- Job: the end of a parallel robot's rod. It holds a plastic liner that runs on a 20 mm ball, and joins it to the rod's tube.
- Datum: ball centre, z along the rod.
- Liner: 23 mm spherical outside. It reaches 7 mm behind the ball's centre and 2.5 mm in front, toward the ball's neck. The ball's flat end stands 8.5 mm behind its centre.
- Tube: 20 mm outside, 17 mm bore, starting at z = 58, its axis 3 mm behind the ball's centre.
- A spring anchor, M6 x 10, screws in at z = 50 from the neck's side and pulls with 150 N.
- Rod load: 800 N push or pull, reversing at every pick. The rod swings up to 45° sideways, so the front rim must stay low.
- 180 a year.

The piece moves with the rod, so it should be light, and most of it is round: I turn it from 6061-T6 bar. The eye starts as a 31 mm sphere and is milled to 11 mm thick. With the tube's axis 3 mm back, its front face ends 2.5 mm past the ball's centre, level with the liner, and leaves the swing free.

A ball mill cuts the 23 mm seat. A 17 mm hole goes on through the back, because the ball's end comes flush with that face.

The neck is 10 mm. At z = 18 it sees 150 x 18 + 800 x 3 = 5,100 N mm, which with the direct load makes about 62 MPa. Blends of 2.5 mm ease it into the eye. The stem then widens to 20 mm and stays solid for the M6 thread.

A hollow 16.9 mm spigot, 30 mm long, is bonded into the tube; the push or pull shears the glue with about 0.5 MPa. The spring and the offset also bend the joint with 150 x 50 + 800 x 3 = 9,900 N mm, which presses on the glue at the spigot's ends with up to 6 x 9,900 / (16.9 x 30²) = 3.9 MPa. A structural epoxy bears both.

The part in FreeCAD (millimetres):

```python
"""Rod socket. Along z from the eye to the spigot; the ball comes from -y. The origin lies on the tube's axis, and the ball's centre at y = -3."""

import math
import FreeCAD as App
import Part
from FreeCAD import Vector

Y = Vector(0, 1, 0)
Z = Vector(0, 0, 1)
PITCH = {3: 0.5, 4: 0.7, 5: 0.8, 6: 1, 8: 1.25, 10: 1.5, 12: 1.75, 20: 2.5}  # ISO metric coarse


def blend(ball, neck, radius):
    """Where a blend between a ball and its neck meets the neck (z), and the ball (r, z)."""
    z = math.sqrt((ball + radius) ** 2 - (neck + radius) ** 2)
    return z, ((neck + radius) * ball / (ball + radius), z * ball / (ball + radius))


NECK_BLEND = 2.5
ROD_D = 20
ROD_OFFSET = 3
EYE_R, EYE_HALF, EYE_HOLE, STEM_L, SPIGOT_L, ANCHOR_Z = 15.5, 5.5, 17, 58, 30, 50
EYE_NECK = 10
EYE_NECK_Z, EYE_BLEND = blend(EYE_R, EYE_NECK / 2, NECK_BLEND)
SOCKET = [(0, -EYE_R), (*EYE_BLEND, EYE_R), (EYE_NECK / 2, EYE_NECK_Z, -NECK_BLEND), (EYE_NECK / 2, 18), (ROD_D / 2, 30), (ROD_D / 2, STEM_L), (8.45, STEM_L), (8.45, STEM_L + SPIGOT_L - 1),
          (7.45, STEM_L + SPIGOT_L), (6, STEM_L + SPIGOT_L), (6, STEM_L), (0, STEM_L)]
SEAT_R = 11.5
ANCHOR_THREAD = (6, 10)


def bore(shape, at, way, d, depth):
    """Cut a hole that starts at a point and runs along way."""
    return shape.cut(Part.makeCylinder(d / 2, depth, at, way))


def tapped(shape, at, way, d, depth):
    """A blind tapped hole; its core is drilled three pitches deeper."""
    pitch = PITCH[d]
    shape = bore(shape, at, way, d, depth)
    return bore(shape, at, way, round(d - pitch, 1), depth + 3 * pitch)


def revolved(profile):
    """A round piece about z. A point (r, z, R) is reached by an arc, counterclockwise if R is positive."""
    edges = []
    for a, b in zip(profile, profile[1:] + [profile[0][:2]]):
        start, end = Vector(a[0], 0, a[1]), Vector(b[0], 0, b[1])
        if len(b) > 2:
            chord = end - start
            rise = abs(b[2]) - math.sqrt(b[2] ** 2 - chord.Length ** 2 / 4)
            out = Vector(chord.z, 0, -chord.x).normalize()
            middle = (start + end) * 0.5 + out * math.copysign(rise, b[2])
            edges.append(Part.Arc(start, middle, end).toShape())
        else:
            edges.append(Part.LineSegment(start, end).toShape())
    return Part.Face(Part.Wire(edges)).revolve(Vector(0, 0, 0), Z, 360)


part = revolved(SOCKET)
for s in (-1, 1):
    part = part.cut(Part.makeBox(4 * EYE_R, 20, 2 * EYE_R + 1, Vector(-2 * EYE_R, s * (EYE_HALF + 10) - 10, -EYE_R - 0.5)))

seat = revolved([(0, -EYE_HALF), (SEAT_R, -EYE_HALF), (SEAT_R, 0), (EYE_HOLE / 2, math.sqrt(SEAT_R**2 - EYE_HOLE**2 / 4), SEAT_R), (EYE_HOLE / 2, EYE_R), (0, EYE_R)])
seat.Placement = App.Placement(Vector(0, -ROD_OFFSET, 0), App.Rotation(Z, Y))
part = part.cut(seat)

part = tapped(part, Vector(0, -ROD_D / 2, ANCHOR_Z), Y, ANCHOR_THREAD[0], ANCHOR_THREAD[1] + 2)

result = part
Part.show(result)
```
